The upright of a pedestal that carries an industrial robot.

- Joins a floor plate and a top plate whose facing surfaces are 352 mm apart. Both plates have a central hole, 570 mm across, which stays open.
- The robot's foot is fixed to the top plate by M20 screws on a 730 mm circle and two 16 mm dowels, 335 mm from the axis. Their holes go right through the plate, so the upright must leave them and its own joint clear.
- Four stiffening plates will be added outside, on the diagonals.
- Worst case, a robot running into its end stops: 50 kN m of overturning moment and 65 kN m of twist. The standing weight is about 15 kN.
- Indoors, on a workshop floor.
- 200 a year.

The upright has to fit between the edge of the hole at 285 mm radius and the dowels, whose inner sides lie at 327 mm. Pipe 610 mm across with an 8 mm wall runs from 297 to 305 mm. That leaves a 12 mm ledge inside and 22 mm outside for a fillet weld.

A closed round section suits a load that can come from any side and also twists. Its section modulus is 2.25 million mm³, so 50 kN m gives 22 MPa in bending and 65 kN m gives 14 MPa in shear. Mild steel S235 carries this easily and welds without preparation.

The piece is sawn square to 352 mm and needs no holes. The top plate can be faced after welding, so the saw cut need not set the robot's level. It weighs about 42 kg.

The part in OpenSCAD (millimetres):

```openscad
// Column.

$fn = 360;

PEDESTAL_H = 400;
FLOOR_T = 20;
TOP_T = 28;
COLUMN_D = 610;
COLUMN_WALL = 8;

eps = 0.01;

module tube(d, bore, length) {
    difference() {
        cylinder(d = d, h = length);
        translate([0, 0, -eps])
            cylinder(d = bore, h = length + 2 * eps);
    }
}

tube(COLUMN_D, COLUMN_D - 2 * COLUMN_WALL, PEDESTAL_H - FLOOR_T - TOP_T);
```
